In a small lift, a motor pushes a wedge under a table to raise it. This part stands on the lift's base plate and, through an upright ball guide, keeps the table from following the wedge. It also stops the wedge at one end. x runs along the wedge's travel, heights are from the base plate.
- Guide block on one side: 17 mm wide, M2 threads 2.5 mm deep, 12 mm apart across and 8 mm in height, centred at height 14.
- Wedge on the other side: a flat face from height 8 up, at the wedge's middle from 6.5 up, to be stopped 8 mm from the guide block.
- Base plate: four holes for M3 screws from below, in a row across x at 8 mm pitch, midway between the two faces.
- The table's ceiling comes down to height 26.5.
- Load: 1.1 kN along x at height 14. A runaway stop puts an estimated 1.7 kN on 8 kg, of which table and payload are 5 kg.
- 300 a year.

The worst load isn't the lifting but a runaway carriage hitting its bumper, when table and payload pull on this post with 1.1 kN.

The distance between guide block and wedge sets the thickness of 8 mm. With a width of 32 mm the bending stress at the foot is 1100 × 14 / 341 = 45 MPa, which 6061 takes easily. The foot screws work harder. The post tips over an edge 4 mm from them, so they share 1100 × 14 / 4 = 3.9 kN, about 1 kN each. With two screws it would be 1.9 kN, close to what a stainless M3 can hold. Hence four, in threads 5 mm deep, and the width to hold them.

The guide block's screws come through from the wedge's side. Counterbores 4 mm deep sink their heads, so the wedge meets a flat face, and leave 4 mm of metal to clamp.

At 22 mm high the post stays 4.5 mm below the table's ceiling. It is a plain block, milled and drilled, then anodised.

CAD program (CadQuery, mm):

```python
"""Guide post."""

import cadquery as cq

PITCH = {2: 0.4, 2.5: 0.45, 3: 0.5, 4: 0.7, 5: 0.8, 6: 1}
CLEAR = {2: 2.4, 2.5: 2.9, 3: 3.4, 4: 4.5, 6: 6.6}
HEAD_ROOM = {2: 4.2, 3: 6, 4: 8, 6: 11}

BLOCK_HOLES = [(z, y) for z in (-4, 4) for y in (-6, 6)]
BLOCK_GRIP = 4
SOLE_T = 4
UPRIGHT_T = 8
UPRIGHT_BLOCK_Z = 18
POST_W = 32
POST_H = 22
POST_FEET = [(0, y) for y in (-12, -4, 4, 12)]
POST_SCREWS = [(y, UPRIGHT_BLOCK_Z - SOLE_T + z) for z, y in BLOCK_HOLES]

post = cq.Workplane("XY").box(UPRIGHT_T, POST_W, POST_H, centered=(True, True, False))

# upright block
post = (
    post.faces(">X")
    .workplane(origin=(0, 0, 0))
    .pushPoints(POST_SCREWS)
    .cboreHole(CLEAR[2], HEAD_ROOM[2], UPRIGHT_T - BLOCK_GRIP)
)

# foot: a blind thread is drilled two pitches deeper
post = (
    post.faces("<Z")
    .workplane(origin=(0, 0, 0))
    .pushPoints(POST_FEET)
    .cboreHole(3 - PITCH[3], 3, 5, depth=5 + 2 * PITCH[3])
)

result = post
```
